This is the main chamber of an upright coolant manifold for a server rack; 2,000 are needed a year. Heights are from its lower end. The front takes 44 port fittings with 17.9 mm spigots, the first at 51 mm and the rest at 44.45 mm pitch, and the rear takes one more at 16 mm. One side takes four fittings with 39.9 mm spigots and 49.5 mm shoulders at 73.2, 162.1, 1,895.9 and 1,984.8 mm, and two with 11.9 mm spigots at 15 and 2,043 mm, 16 mm from the front face. All are welded on, and flat plates close the ends. The front fittings each block up to 206 mm² of the bore. Up to 114 l/min passes them and must stay below 2 m/s. The chamber holds water-glycol at 6.9 bar and must not burst at 20.7 bar. It may be up to 2.25 m long.

Every fitting has a plain round shoulder, which needs a flat face. So I take rectangular 316 tube, 60 x 35 mm. The 60 mm side carries the 49.5 mm shoulders with about 2 mm of flat left on each side for the weld.

With a 3.5 mm wall the bore is 53 x 28 mm, 1,484 mm². Less the 206 mm² that a fitting blocks, 114 l/min runs at 1.49 m/s. At 20.7 bar the plain wall sees about 220 MPa at the corners, near yield but far below the roughly 500 MPa at which 316 breaks.

The tube is sawn to 2,058 mm, which leaves 15 mm beyond the last hole centre. All holes are drilled from one datum, at 18, 40 and 12 mm, so each spigot drops in with 0.1 mm of play and locates its own fitting for welding. Each hole pierces one wall only.

The part in OpenSCAD (millimetres):

```openscad
/* Tube. It stands along Y. Y = 0 is the outer face of the lower end plate, 5 mm below the tube's own lower end, so heights here are 5 mm more than in the brief. */

$fn = 96;

WIDTH = 60;
HEIGHT = 35;
LENGTH = 2068;
CORNER = 3;
WALL = 3.5;
PLATE = 5;
PITCH = 44.45;
PLACES = 44;
FIRST_PORT = 56;
PORT_Y = [for (i = [0 : PLACES - 1]) FIRST_PORT + i * PITCH];
BOSS_Y = [FIRST_PORT + PITCH / 2, FIRST_PORT + 2.5 * PITCH];
NECK_Y = [for (i = [len(BOSS_Y) - 1 : -1 : 0]) LENGTH - BOSS_Y[i]];
BLEED_X = 16;
BLEED_Y = [20, LENGTH - 20];
DRAIN_Y = 21;
SEAT_SPIGOT = 18;
SEAT_FACETS = 48;
BOSS_SPIGOT = 40;
BLEED_SPIGOT = 12;
FRONT = [for (y = PORT_Y) [y, HEIGHT / 2]];
DRAIN = [DRAIN_Y, HEIGHT / 2];
BOSSES = [for (y = BOSS_Y) [WIDTH / 2, y]];
NECKS = [for (y = NECK_Y) [WIDTH / 2, y]];
BLEEDS = [for (y = BLEED_Y) [BLEED_X, y]];
eps = 0.01;

module profile() {
    difference() {
        offset(r = CORNER) offset(delta = -CORNER) square([WIDTH, HEIGHT]);
        translate([WALL, WALL]) square([WIDTH - 2 * WALL, HEIGHT - 2 * WALL]);
    }
}

module tube() {
    translate([0, LENGTH - PLATE, 0])
        rotate([90, 0, 0])
            linear_extrude(height = LENGTH - 2 * PLATE) profile();
}

module holes(points, d) {
    linear_extrude(height = WALL + 1 + eps)
        for (p = points)
            translate(p) circle(d = d);
}

module front_holes() {
    translate([-eps, 0, 0])
        rotate([90, 0, 90])
            holes(FRONT, SEAT_SPIGOT, $fn = SEAT_FACETS);
}

module drain_hole() {
    translate([WIDTH - WALL - 1, 0, 0])
        rotate([90, 0, 90])
            holes([DRAIN], SEAT_SPIGOT, $fn = SEAT_FACETS);
}

module top_holes(points, d) {
    translate([0, 0, HEIGHT - WALL - 1])
        holes(points, d);
}

difference() {
    tube();
    drain_hole();
    top_holes(concat(BOSSES, NECKS), BOSS_SPIGOT);
    top_holes(BLEEDS, BLEED_SPIGOT);
    front_holes();
}
```
